- Covers a liquid soap cup outdoors. It opens for refilling with a quarter turn and must not shake loose in transport.
- Datum: the cup's axis and the top of its rim; 0° points to the wall behind.
- Rim: radius 54 mm. Two tracks, half a turn apart, stand 1.3 mm proud and 3 mm deep, from 20° to 155°. Stops on each track, 7 mm deep, lie at 20–25° and 75–90°.
- A release tab stands behind the cup, 58.6 mm from the axis, and rises 8 mm above the rim.
- Air must enter as soap is drawn off.
- Wet, soapy hands. 2,000 a year.

A bayonet suits the quarter turn. Two lugs, each 20° long, pass through the gaps between the tracks and turn in under them, until they meet the stops at 90°.

To hold it there, two fingers are cut free in the skirt. Each has a small nub that must ride 1 mm over the stop, and then traps the stop between nub and lug. About 21.5 mm of finger bends, 2 mm thick, so the strain is near 0.65%, which is modest for PP. The hold is light and is to be tried on the first pieces.

Windows above the lugs let the mould form them without slides, and also let air in. The top is domed, so water runs off. Eight small ribs help wet fingers, and are placed so that they never pass the release tab. The plain skirt clears that tab by 0.8 mm.

The model, in CadQuery:

```python
"""Soap lid."""

import cadquery as cq

DRAFT = 0.6
CUP_TOP = (-67, 54)
LID_SKIRT = 11
LID_LUG = 1.3
LID_LUG_AT = (90, 110)
LID_FINGER, LID_SLIT, LID_NUB = (50, 76), 2, (71.7, 5, 1)  # a spring finger in the skirt clicks over the stop at 75 to 90 degrees; its nub's angle, radius and lift
SIDES = (-1, 1)


def sector(radii, angles, heights):
    """A lug or an opening in the lid, and its twin opposite."""
    lug = (
        cq.Workplane("XZ")
        .moveTo(radii[0], heights[0])
        .rect(radii[1] - radii[0], heights[1] - heights[0], centered=False)
        .revolve(angles[1] - angles[0], (0, 0, 0), (0, 1, 0))
        .rotate((0, 0, 0), (0, 0, 1), angles[0])
    )
    return lug.union(lug.rotate((0, 0, 0), (0, 0, 1), 180))


LID_BORE = CUP_TOP[1] + LID_LUG + 0.3

r, lug, end, (angle, nub, lift) = LID_BORE, LID_LUG_AT, LID_FINGER[1], LID_NUB

profile = (
    cq.Sketch()
    .polygon([
        (0, 6), (r - 6, 2.4), (r + 1.9, 2.4), (r + 2.2, -LID_SKIRT), (r + 0.2, -LID_SKIRT),
        (r, 0.2), (r - 6, 0.2), (0, 3.8), (0, 6),
    ])
    .vertices(cq.selectors.NearestToPointSelector((r + 1.9, 2.4, 0)))
    .fillet(2)
)
lid = (
    cq.Workplane("XZ")
    .placeSketch(profile)
    .revolve(360, (0, 0, 0), (0, 1, 0))
    .cut(sector((CUP_TOP[1] + 0.1, r), lug, (-3, 9)))  # these windows vent the cup
    .union(sector((CUP_TOP[1] + 0.1, r + 1), lug, (-5.5, -3.1)))
    .cut(sector((CUP_TOP[1] + 0.1, r + 3), LID_FINGER, (0, 9)))
    .cut(sector((CUP_TOP[1] + 0.1, r + 3), (end, end + LID_SLIT), (-LID_SKIRT, 9)))
)

nubs = (
    cq.Workplane("XY", origin=(0, 0, -5.5))
    .polarArray(CUP_TOP[1] + LID_LUG - lift + nub, angle, 360, 2)
    .circle(nub)
    .extrude(2.4)
    .intersect(cq.Workplane("XY", origin=(0, 0, -5.5)).circle(r + 1).extrude(2.4))
)
lid = lid.union(nubs)

for s in SIDES:
    ribs = (  # grip ribs
        cq.Workplane("XY", origin=(0, 0, -LID_SKIRT))
        .polarArray(r + 2.1, s * 112, s * 4, 4, fill=False)
        .circle(0.9)
        .extrude(10, taper=DRAFT)
    )
    lid = lid.union(ribs)

result = lid
```
